Two latches hold down the lid of a wheeled instrument case, and in each a link hangs from the lid and carries the closing lever; that makes 1,000 links a year. Take the lid's pin as the datum: steel, 4 mm, fixed in two ribs with 53.6 mm between them. The lever, 19 mm wide, turns by 84° on a 3 mm pin that the link must hold fast, 49 mm below the datum and 5.5 mm further out. On the way down the link passes a lip of the tub that stands 11.4 mm out. The case's guard ribs end 15.5 mm out at the rim, and nothing may reach further out than that. If the 13 kg case is picked up by its lid, each latch takes 32 N besides the seal's push. Fingers, wet or gloved, must swing the link clear.

Between lip and guard ribs there are 4.1 mm, so the link is a plate 3.5 mm thick, from 11.5 to 15 mm out. It is 53 mm wide and so guided by the ribs. PA6-GF30 gives it stiffness and holds a pressed pin; it is injection moulded.

At the top the plate turns inward over a barrel round the lid's pin. The gap between barrel and plate avoids a solid block, which would sink deeply. Over the bore 5.9 mm still stand, against 3.5 mm in the plate; a shallow sink mark there does no harm. This bore is 4.2 mm and runs free. The lower one is reamed to 2.97 mm and grips the 3 mm pin.

A notch, 20.2 mm wide at the front, takes the lever. Two grooves and a diamond, 0.9 mm deep, give fingers a hold. The bend at the top is the weakest section: its roundings leave 2.5 mm in the middle of the link's width, and the draft 1.9 mm at the ends. The pull passes 12 mm from it, and 32 × 12 / 38 mm³ = 10 MPa, before the seal's push; moist PA6-GF30 breaks at about 100 MPa.

The model, in FreeCAD:

```python
"""Latch link, drawn where it sits on the case: the lid's pin is at y = -151, z = 210, and outward is -y."""

import math
import FreeCAD as App
import Part
from FreeCAD import Vector

FRONT_Y = -165
LATCH_W = 53
LATCH_TONGUE = 19
LINK_PIN = (-151, 210)
LEVER_PIN = (-156.5, 161)
LEVER_GRIP = 0.03
LINK_BORES = ((LINK_PIN, 4.2), (LEVER_PIN, 3 - LEVER_GRIP))
SIDES = (-1, 1)


def tan(degrees):
    return math.tan(math.radians(degrees))


def across(y, outline):
    """A closed wire of corners (x, z) at y."""
    points = [Vector(x, y, z) for x, z in outline]
    return Part.makePolygon(points + points[:1])


def rect(u0, u1, v0, v1):
    return [(u0, v0), (u1, v0), (u1, v1), (u0, v1)]


def profile(outline, x, inset=0):
    """A closed wire at x of counterclockwise corners (y, z) or (y, z, radius), moved inwards by inset."""
    points = [Vector(x, p[0], p[1]) for p in outline]
    corners = []
    for i, p in enumerate(outline):
        before = (points[i] - points[i - 1]).normalize()
        after = (points[(i + 1) % len(points)] - points[i]).normalize()
        n1 = Vector(1, 0, 0).cross(before)
        n2 = Vector(1, 0, 0).cross(after)
        corner = points[i] + (n1 + n2) * (inset / (1 + n1.dot(n2)))
        if len(p) == 2:
            corners.append((corner, None, corner))
            continue
        # Outer corners get tighter and inner corners wider, about the same centre.
        r = p[2] - math.copysign(inset, before.cross(after).x)
        half = before.getAngle(after) / 2
        middle = corner + (after - before).normalize() * (r / math.cos(half) - r)
        reach = r * math.tan(half)
        corners.append((corner - before * reach, middle, corner + after * reach))

    edges = []
    for i, (start, middle, end) in enumerate(corners):
        if middle is not None:
            edges.append(Part.Arc(start, middle, end).toShape())
        edges.append(Part.LineSegment(end, corners[(i + 1) % len(corners)][0]).toShape())
    return Part.Wire(edges)


def latch_notch():
    w, inset = LATCH_TONGUE / 2 + 0.6, 17 * tan(0.6)
    return Part.makeLoft([across(FRONT_Y - 2, rect(-w, w, 150, 170)),
                          across(FRONT_Y + 15, rect(-w + inset, w - inset, 150 + inset, 170 - inset))], True, True)


front, back = FRONT_Y - 1, FRONT_Y + 2.5
(ay, az), (by, bz) = LINK_PIN, LEVER_PIN
outline = [(front, 166), (by - 3, bz - 4.5, 3), (by + 4.5, bz - 4.5, 4), (by + 4.5, bz + 4.5, 4), (back, bz + 4.5, 2), (back, az + 4.5, 2), (ay - 4.5, az + 4.5, 2),
           (ay - 4.5, az - 4.5, 4), (ay + 4.5, az - 4.5, 4), (ay + 4.5, az + 8, 4), (front, az + 8, 8)]
half_link = Part.makeLoft([profile(outline, 0), profile(outline, LATCH_W / 2, LATCH_W / 2 * tan(0.6))], True, True)
link = half_link.fuse(half_link.mirror(Vector(0, 0, 0), Vector(1, 0, 0)))
link = link.cut(latch_notch())

# Grip: two grooves and a diamond.
for z in (176, 199):
    link = link.cut(Part.makeBox(35, 1.9, 1.6, Vector(-17.5, front - 1, z - 0.8)))
outer = Part.Face(across(front - 1, [(-17.5, 187.5), (0, 180), (17.5, 187.5), (0, 195)]))
inner = Part.Face(across(front - 1, [(-12.5, 187.5), (0, 182.2), (12.5, 187.5), (0, 192.8)]))
depth = Vector(0, 1.9, 0)
link = link.cut(outer.extrude(depth).cut(inner.extrude(depth)))

for pin, d in LINK_BORES:
    for s in SIDES:
        link = link.cut(Part.makeCylinder(d / 2, LATCH_W / 2, Vector(s * LATCH_W / 2, *pin), Vector(-s, 0, 0)))

result = link
Part.show(result)
```
